- Double gear in the middle of a closed, greased gearbox for wheels and brushes. It turns freely on a fixed 2 mm steel pin.
- Datum: Z = 0, 0.1 mm above the boss that it stands on. The cover lies at Z 8.2.
- Driven by a nylon pinion: 12 teeth, module 0.5, shift +0.3, 14.5 mm away, Z −0.4 to 3.15. Reduction 3.83.
- Drives a glass-filled nylon gear: 44 teeth, module 0.6, shift −0.3, 16.8 mm away, Z 3.4 to 7.8. Reduction 3.67. That gear's rim passes over this one.
- Pressure angle 20° throughout.
- Torque at this gear: 0.04 N m running, 0.17 N m stalled. Speed: up to 550 rpm.
- Needed: 240,000 a year.

The ratios fix 46 teeth on the wheel and 12 on the pinion. The pinion has a shift of +0.3 against undercut and the wheel −0.3, which keeps both centre distances.

Stall decides the strength: 0.17 N m at the pinion's 3.6 mm pitch radius is 47 N. On the 4.4 mm that mesh, with a root 0.95 mm thick, that bends a tooth at the pitch line with about 40 MPa. Acetal yields at about 65 MPa, slides well on steel without a bush, and is unlike both of its nylon partners.

The wheel is 3 mm wide and so stays 0.4 mm below the output gear's rim. The pinion is 5 mm long and covers its partner's full width. The whole is 8 mm high, with 0.3 mm of end play.

A recess thins the web to 1.6 mm, which keeps sink marks away from the teeth. The bore is 2.12 mm, to run on the pin.

The model, in CadQuery:

```python
"""Second gear."""

import math
import cadquery as cq

THIN = 1.6
FINE, COARSE, SHIFT, BACKLASH = 0.5, 0.6, 0.3, 0.1           # modules, profile shift, play of a pair
PINION_TEETH = 12
WHEEL_TEETH = 46
SECOND_W = 5.8
OUTPUT_W = 9.2
CASE_W = 14
PIN_D = 2


def polar(r, angle):
    return r * math.cos(math.radians(angle)), r * math.sin(math.radians(angle))


def involute(module, teeth, shift, z0, gap_on_x=False):
    """A 20 degree spur gear, with a tooth or a gap on +X."""
    pitch, pressure = module * teeth / 2, math.radians(20)
    base, tip, root = pitch * math.cos(pressure), pitch + module * (1 + shift), pitch - module * (1.25 - shift)
    thickness = module * (math.pi / 2 + 2 * shift * math.tan(pressure)) - BACKLASH / 2

    def half(r):
        roll = math.acos(min(base / r, 1))
        return math.degrees(thickness / (2 * pitch) + math.tan(pressure) - pressure - math.tan(roll) + roll)

    radii, step = (root, (root + tip) / 2, tip), 360 / teeth
    outline = cq.Workplane("XY", origin=(0, 0, z0))
    for k in range(teeth):
        middle = step * (k + 0.5 * gap_on_x)
        up, down = ([polar(r, middle + side * half(r)) for r in radii] for side in (-1, 1))
        outline = outline.lineTo(*up[0]) if k else outline.moveTo(*up[0])
        outline = outline.threePointArc(up[1], up[2]).lineTo(*down[2]).threePointArc(down[1], down[0])
    return outline.close()


def compound_gear(face, module, length):
    """A wheel from Z = 0 with a pinion on it, bored to run on a pin."""
    wheel = involute(FINE, WHEEL_TEETH, -SHIFT, 0, True).extrude(face)
    pinion = involute(module, PINION_TEETH, SHIFT, face).extrude(length - face)
    inset = (face - THIN) * math.tan(math.radians(3))
    pocket = (
        cq.Workplane("XZ")
        .polyline([(9.6 / 2, face), (18.4 / 2, face), (18.4 / 2 - inset, THIN), (9.6 / 2 + inset, THIN)])
        .close()
        .revolve(360, (0, 0, 0), (0, 1, 0))
    )
    bore = cq.Workplane("XY").circle((PIN_D + 0.12) / 2).extrude(length)
    return wheel.union(pinion).cut(pocket).cut(bore)


result = compound_gear(OUTPUT_W - SECOND_W - 0.4, COARSE, CASE_W - SECOND_W - 0.2)
```
